Carries the rear electronics of a rover above its two rear motors. Datum: the box's centreline, midway between the axles, which is 5 mm behind the box's own middle; x right, y forward.

- Rests on a wall's top edge at y -38.5 to -33.5, and on two blocks that start at x ±83, around y -100. Two M3 screws at (±83, -72) hold it down.
- Room: x ±105, rear panel at y -145. Behind y -135 two corner posts leave only x ±95.
- Two driver boards at (±65, -121), holes 44 x 36 mm apart. One distribution board at (-15, -67), holes 104 x 52 mm apart. All M3, on 6 mm spacers.
- Two fuse holders at x 51 and 66, M3 holes at y -92 and -42.
- A regulator on the rear panel needs x ±37 free, 25 mm deep. Motor leads rise at x ±32, y -106.
- Air must reach the motors below.
- 20 a year.

I rout the shelf from 5 mm ABS, thick enough for the full length of a brass M3 insert, and drill its round holes. Under a laser, ABS this thick melts and chars, and it gives off hydrogen cyanide. The inner corners have a 3 mm radius, which a 5 mm cutter can follow. Boards get swapped, so every board and fuse screw goes into such an insert, in a 4 mm hole.

The plate is 184 mm wide. It overlaps each side block by 9 mm and leaves 13 mm to each side wall and 3 mm to each corner post. In front it covers the full thickness of the supporting wall, and at the back it stops 1 mm short of the panel.

One notch in the rear edge, 76 mm wide and 44 mm deep, clears the regulator and also lets the motor leads up.

The boards stand on spacers, so the plate under them can be open. Each has a window 8 mm smaller than the board on every side: 36 x 28 mm under the drivers and 96 x 44 mm under the distribution board. Air passes down to the motors there, and the rim that stays holds the inserts.

The part in build123d (millimetres):

```python
"""Shelf. The rear shelf, notched for the shunt regulator and the motors' leads."""

from build123d import *

SHEET = 5
INSERT_D = 4
M3_CLEAR = 3.6
TYRE_D = 125
AXLE_Z = TYRE_D / 2
BLOCK_ABOVE = 17.5
BATTERY_W = 58
SIDE_PAD_T = 6
SIDE_PAD_SQUEEZE = 1.5
BAY_W = BATTERY_W + 2 * (SIDE_PAD_T - SIDE_PAD_SQUEEZE)
SHELF_Z = AXLE_Z + BLOCK_ABOVE
PILLAR_X = 83
PILLAR_Y = 72
SHELF_W, SHELF_END, SHELF_R = 184, 144, 3
CARRIER_NOTCH = (76, 44)
MAIN_FUSE_X = 51
CHARGE_FUSE_X = 66
FUSE_Y = -67
FUSE_EAR_PITCH = 50
SPACER_L = 6
BOARD_Z = SHELF_Z + SHEET + SPACER_L
DRIVER_X = 65
DRIVER_Y = 121
DISTRIBUTOR_XY = (-15, -67)
BOARD_MARGIN = 4
SHELF_LAND = 8
DRIVER = (52, 44)
DISTRIBUTOR = (60, 112)
SIDES = (-1, 1)


def grid(dx, dy, x=0, y=0):
    """The four corners of a rectangle."""
    return [(x + i * dx / 2, y + j * dy / 2) for j in SIDES for i in SIDES]


def board_holes(size):
    return grid(size[0] - 2 * BOARD_MARGIN, size[1] - 2 * BOARD_MARGIN)


def in_plan(places):
    return [(p.position.X, p.position.Y) for p in places]


WHEELS = {"rear left": (-1, -1), "rear right": (1, -1), "front left": (-1, 1), "front right": (1, 1)}
PILLARS = grid(2 * PILLAR_X, 2 * PILLAR_Y)
DRIVERS = [Pos(i * DRIVER_X, j * DRIVER_Y, BOARD_Z) * Rot(0, 0, 90 - 90 * i) for i, j in WHEELS.values()]
DISTRIBUTOR_AT = Pos(*DISTRIBUTOR_XY, BOARD_Z) * Rot(0, 0, -90)
FUSES_AT = [Pos(x, FUSE_Y, SHELF_Z + SHEET) * Rot(0, 0, 90) for x in (MAIN_FUSE_X, CHARGE_FUSE_X)]
FUSE_MOUNTS = [p * Pos(i * FUSE_EAR_PITCH / 2, 0) for p in FUSES_AT for i in SIDES]
REAR_BOARDS = [*((p, DRIVER) for p in DRIVERS[:2]), (DISTRIBUTOR_AT, DISTRIBUTOR)]


def shelf_plate(end, boards, notch):
    """Lies on a bulkhead and two bearing blocks, drawn down on two pillars. A window under each large board lets the fan's air to the motors."""
    with BuildPart(mode=Mode.PRIVATE) as plate:
        with BuildSketch() as plan:
            with Locations((0, end * (SHELF_END + BAY_W / 2) / 2)):
                Rectangle(SHELF_W, SHELF_END - BAY_W / 2)
            with Locations((0, end * (SHELF_END - notch[1] / 2))):
                Rectangle(*notch, mode=Mode.SUBTRACT)
            fillet(plan.vertices(), SHELF_R)
            for place, size in boards:
                if min(size) > 4 * SHELF_LAND:
                    with Locations(Pos(0, 0, -BOARD_Z) * place):
                        RectangleRounded(*(side - 2 * SHELF_LAND for side in size), SHELF_R, mode=Mode.SUBTRACT)
        extrude(amount=SHEET)
        with Locations(*((x, y) for x, y in PILLARS if y * end > 0)):
            Hole(M3_CLEAR / 2)
        with Locations(*in_plan(p * Pos(h) for p, size in boards for h in board_holes(size))):
            Hole(INSERT_D / 2)
    return plate.part


plate = shelf_plate(-1, REAR_BOARDS, CARRIER_NOTCH)
with BuildPart() as shelf:
    add(plate)
    with Locations(*in_plan(FUSE_MOUNTS)):
        Hole(INSERT_D / 2)

result = shelf.part
```
